A drone's two folding blades are held between a lower hub and this upper member, which ties their pivots together.
- Datum: midway between the pivots, in the underside; x through both pivots.
- The pivots at x ±35.5 are steel sleeves. Each ends in a 9.44 mm stub that rises 2.5 mm above the underside, and this part must stand on the stubs' ends.
- An M4 × 12 screw with a 0.8 mm washer goes down into each sleeve and needs about 8 mm of thread.
- Blade roots turn below on 24 mm washers.
- Four M3 screws with 5.5 mm heads lie below on a 31 mm circle, on the diagonals; they must be reached from above.
- Each blade pulls outward with up to 2.7 kN, shared with the lower hub.
- Spray, 4,400 rpm; 1,500 a year.

The two blades pull against each other, so this part is a tie bar. It is milled from flat 6061-T6 bar, with both pivot seats cut in one set-up to hold their spacing.

The rib is 5.5 mm thick. Each seat is 9.5 mm across and 2.5 mm deep, leaving 3 mm under the screw's washer; the M4 × 12 screw then has 8.2 mm in the sleeve.

At the middle the bar narrows to 13.2 mm, which leaves the four M3 heads free to a key from above. A slot 6 mm wide there, and a pocket toward each pivot, take out weight. Beside the slot 2 × 3.6 × 5.5 = 40 mm² remain. Even if the bar carried a blade's whole pull alone, that is a mean of 68 MPa. The stubs pull 1.25 mm above the underside, 1.5 mm below the bar's mid-height, and so bend it too: 2,700 × 1.5 / (7.2 × 5.5² / 6) = 112 MPa. Together that is 180 MPa at the underside, about two thirds of the yield strength.

Round each pivot a 1.5 mm flange spreads to 13.5 mm radius. It backs the 24 mm washer, except where the pocket cuts in.

CAD program (OpenSCAD, mm):

```openscad
// Hub bridge.

$fn = 96;

LEAD_IN = 0.3;  // chamfer at the mouths of the pivot seats
CORNER_R = 4.2;  // inside corners, for an 8 mm cutter
CLEAR_4 = 4.5;  // clearance hole
PIVOT_X = 35.5;
HUB_END_R = 13.5;
BRIDGE_H = 5.5;
BRIDGE_FLANGE_T = 1.5;
BRIDGE_WAIST = [12.5, 6.6];
BRIDGE_EAR = [20, 13];
BRIDGE_END = [42.5, 4.2];
BRIDGE_EAR_R = 5;
BRIDGE_SLOT = [21, 6];
BRIDGE_POCKET_X = 20.8;
BRIDGE_POCKET = [15, 10];
PIVOT_SEAT_D = 9.5;
PIVOT_SEAT_L = 2.5;
eps = 0.01;

// Outline points are [x, y, corner radius].
function corner(p, r = 0) = [p.x, p.y, r];
function xy(p) = [p.x, p.y];
function unit(v) = v / norm(v);

function mirrored_outline(quarter) =
    let (right = [
        for (p = quarter) [p.x, -p.y, p.z],
        for (i = [len(quarter) - 1 : -1 : 0]) quarter[i]
    ])
    concat(right, [for (p = right) [-p.x, -p.y, p.z]]);

// The arc that rounds corner p, between its neighbours a and b.
function corner_arc(a, p, b, r) =
    let (
        u = unit(a - p),
        v = unit(b - p),
        half = acos(u * v) / 2,
        centre = p + unit(u + v) * r / sin(half),
        first = p + u * r / tan(half) - centre,
        start = atan2(first.y, first.x),
        sweep = (cross(u, v) < 0 ? 1 : -1) * (180 - 2 * half),
        steps = ceil($fn * abs(sweep) / 360)
    )
    [for (i = [0 : steps])
        let (t = start + sweep * i / steps)
        centre + r * [cos(t), sin(t)]];

module rounded_polygon(points) {
    n = len(points);
    polygon([
        for (i = [0 : n - 1])
            let (p = points[i])
            each p.z == 0
                ? [xy(p)]
                : corner_arc(xy(points[(i + n - 1) % n]), xy(p), xy(points[(i + 1) % n]), p.z)
    ]);
}

module at_pivots() {
    for (x = [-PIVOT_X, PIVOT_X])
        translate([x, 0]) children();
}

// The plan of the thin flange that covers the blades' roots.
module bridge_flange() {
    rounded_polygon(mirrored_outline([
        corner(BRIDGE_WAIST, CORNER_R),
        corner(BRIDGE_EAR, BRIDGE_EAR_R),
        corner([BRIDGE_EAR.x + 4, HUB_END_R]),
        corner([PIVOT_X, HUB_END_R])
    ]));
    at_pivots() circle(HUB_END_R);
}

// The plan of the bridge's rib.
module bridge_rib() {
    rounded_polygon(mirrored_outline([
        corner(BRIDGE_WAIST, CORNER_R),
        corner(BRIDGE_EAR, BRIDGE_EAR_R),
        corner(BRIDGE_END, 1)
    ]));
}

module bridge_pockets() {
    hull()
        for (side = [-1, 1])
            translate([side * (BRIDGE_SLOT.x - BRIDGE_SLOT.y) / 2, 0])
                circle(d = BRIDGE_SLOT.y);
    for (x = [BRIDGE_POCKET_X, -BRIDGE_POCKET_X])
        translate([x, 0])
            offset(r = 3.5)
                square(BRIDGE_POCKET - 2 * [3.5, 3.5], center = true);
}

module pivot_seat() {
    translate([0, 0, -eps]) {
        cylinder(d = CLEAR_4, h = BRIDGE_H + 2 * eps);
        cylinder(d = PIVOT_SEAT_D, h = PIVOT_SEAT_L + eps);
        cylinder(r1 = PIVOT_SEAT_D / 2 + LEAD_IN + eps, r2 = PIVOT_SEAT_D / 2, h = LEAD_IN + eps);
    }
}

difference() {
    union() {
        linear_extrude(BRIDGE_FLANGE_T) bridge_flange();
        linear_extrude(BRIDGE_H) bridge_rib();
    }
    translate([0, 0, -eps])
        linear_extrude(BRIDGE_H + 2 * eps) bridge_pockets();
    at_pivots() pivot_seat();
}
```
